A motor drives a sweeping brush through three spur stages; this double gear is to serve on both intermediate pins.
- Heights are from the gearcase's underside. All teeth: module 0.5, 20°.
- Pins: steel, 2.0 mm, at 12 and 24 mm from the output axis; the motor's axis is at 35.5 mm.
- Output gear: acetal, 36 teeth, shifted inward by 0.25 module, height 2.2 to 6.2 mm, with a hub 13 mm across up to 6.8 mm and a 3.7 mm stub above it.
- Motor pinion: acetal, 10 teeth, shifted outward by 0.25 module, height 9.1 to 14.1 mm.
- Bosses round the pins leave 2.3 to 10.3 mm free on the first pin, and 5.7 to 13.7 mm on the second.
- Output torque 35 mN m, 170 mN m for a moment at a stall; the brush turns at 150 rpm, the motor at about 4,900 rpm.
- Greased, closed case.
- Four per product: 240,000 a year.

The spacings fix the teeth: 12 mm to a 36-tooth gear asks for 12 teeth, and 11.5 mm to a 10-tooth pinion asks for 36. The middle mesh is again 12 to 36, so one piece fits both pins and one mould makes all four.

It is moulded in nylon, which runs well against the acetal gears at both ends of the train. The middle mesh is nylon on nylon and relies on the grease.

The pinion is 4.8 mm wide and the wheel 3 mm, 7.8 mm in all, which leaves 0.2 mm between the bosses. Stacked at the two heights, the wheels pass each other with 0.4 mm of air. That is 0.1 mm too little for the mould's gate, whose vestige stands up to 0.5 mm high and would rub on the other wheel. So the wheel's face away from the pinion has a dimple 2 mm across and 0.6 mm deep, 5 mm from the axis, with the gate at its bottom. The vestige then ends at least 0.1 mm below the face.

At a stall the pinion's tooth carries 0.17 / 0.009 = 19 N, or about 28 MPa. The pinion's teeth are shifted outward by a quarter module, which thickens their roots, and chamfered where they slide into mesh. The bore has 0.12 mm of play on the pin.

The part in build123d (millimetres):

```python
"""Cluster gear. Heights are from the pinion's lower end, which stands 2.3 mm above the gearcase's underside on the first pin and 5.7 mm on the second."""

import math
from build123d import *

FINE_DRAFT = 0.6
SIDES = (1, -1)  # left, right
LEAD_IN = 0.4
MODULE, PRESSURE_ANGLE, SHIFT, BACKLASH = 0.5, 20, 0.25, 0.1
SPUR_TEETH, CLUSTER_TEETH = 36, 12
CLUSTER_PINION_W = 4.8
CLUSTER_W = 3
GATE_DIMPLE, GATE_R = (2, 0.6), 5  # across and deep: the gate's vestige, up to 0.5 high, stays below the wheel's face; and its place from the axis
PIN_D = 2
UP = (Align.CENTER, Align.CENTER, Align.MIN)
CENTRE = [(0, 0)]


def tan(degrees):
    return math.tan(math.radians(degrees))


def polar(radius, angle):
    return radius * math.cos(math.radians(angle)), radius * math.sin(math.radians(angle))


def post(d, z0, z1, places=CENTRE, draft=FINE_DRAFT, mode=Mode.ADD):
    """Round posts, d across at z0, that narrow toward z1."""
    height = abs(z1 - z0)
    with Locations(*[Location((x, y, z0), (0 if z1 > z0 else 180, 0, 0)) for x, y in places]):
        if draft:
            Cone(d / 2, d / 2 - height * tan(draft), height, align=UP, mode=mode)
        else:
            Cylinder(d / 2, height, align=UP, mode=mode)


def bore(d, z0, z1, places=CENTRE, draft=0):
    post(d, z0, z1, places, draft, Mode.SUBTRACT)


def lead_on(r, end, way, size=LEAD_IN):
    """Chamfers the end of a spigot, hexagon or gear of that outer radius, which runs up or down from there."""
    with BuildSketch(Plane.XZ) as section:
        Polygon((r - size, end), (r + 0.1, end), (r + 0.1, end + way * (size + 0.1)), align=None)
    revolve(section.sketch, Axis.Z, mode=Mode.SUBTRACT)


def teeth_outline(teeth, shift, root, tip, thinning):
    """Involute teeth between two radii, the first on +x."""
    angle = math.radians(PRESSURE_ANGLE)
    base = MODULE * teeth / 2 * math.cos(angle)

    def half(r):
        roll = math.acos(min(base / r, 1))
        return math.degrees((math.pi / 2 + 2 * shift * math.tan(angle) - thinning / MODULE) / teeth + math.tan(angle) - angle - math.tan(roll) + roll)

    start = max(root, base)
    flank, pitch = (start, start + 0.4 * (tip - start), tip), 360 / teeth
    with BuildLine() as tooth:
        for side in SIDES:
            ThreePointArc(*[polar(r, side * half(r)) for r in flank])
            if start > root:
                Line(polar(root, side * half(root)), polar(start, side * half(start)))
        ThreePointArc(polar(tip, -half(tip)), (tip, 0), polar(tip, half(tip)))
        ThreePointArc(polar(root, half(root)), polar(root, pitch / 2), polar(root, pitch - half(root)))
    with BuildSketch() as plan:
        make_face([edge.rotate(Axis.Z, k * pitch) for k in range(teeth) for edge in tooth.edges()])
    return plan.sketch


def gear(teeth, z0, z1, entering=()):
    """entering: the ends at which it slides into mesh; there its teeth are chamfered."""
    r = MODULE * teeth / 2
    shift, addendum = (SHIFT, 1.1) if teeth < 17 else (-SHIFT, 0.6)
    extrude(Pos(0, 0, z0) * teeth_outline(teeth, shift, r + MODULE * (shift - 1.25), r + MODULE * addendum, BACKLASH / 2), z1 - z0, dir=(0, 0, 1))
    for end in entering:
        lead_on(r + MODULE * addendum, end, 1 if end == z0 else -1)


with BuildPart() as cluster:
    gear(CLUSTER_TEETH, 0, CLUSTER_PINION_W, entering=(0,))
    gear(SPUR_TEETH, CLUSTER_PINION_W, CLUSTER_PINION_W + CLUSTER_W)
    bore(PIN_D + 0.12, 0, CLUSTER_PINION_W + CLUSTER_W)
    face = CLUSTER_PINION_W + CLUSTER_W  # it passes the other cluster's wheel
    bore(GATE_DIMPLE[0], face, face - GATE_DIMPLE[1], [(GATE_R, 0)], FINE_DRAFT)

result = cluster.part
```
